- A small quadcopter holds its height by air pressure. This piece keeps light and propeller wash off the pressure sensor, while still air pressure gets through.
- Sensor: allow for a chip 3 mm square and 1 mm tall, at the centre of the place.
- The piece sits on the flat circuit board round the chip and must stay put through vibration and 1.5 m drops.
- Free room: 8 mm square on the board, 5 mm high.
- It must not press hard on the chip, which would shift the reading.
- Dry, indoors, 5 to 35 °C.
- 200,000 a year.

Open-cell foam lets slow pressure changes through, and breaks up gusts and light. A 6 mm square leaves 1.5 mm of foam on the board all round a 3 mm chip, enough for an adhesive border, with 1 mm to spare on each side of the place.

It is 3 mm thick. A 1 mm chip dents it by a third, so the pressure on the chip stays low and 2 mm of foam remain above it. The corners are rounded by 0.8 mm.

The outline is plain and the thickness constant, so it is cut from sheet with a steel-rule die.

The model, in CadQuery:

```python
"""Sensor foam. Keeps light and propeller wash from the barometer."""

import cadquery as cq

FOAM_SIZE = 6
FOAM_T = 3
FOAM_CORNER = 0.8

foam = (
    cq.Workplane("XY")
    .rect(FOAM_SIZE, FOAM_SIZE)
    .extrude(FOAM_T)
    .edges("|Z")
    .fillet(FOAM_CORNER)
)

result = foam
```
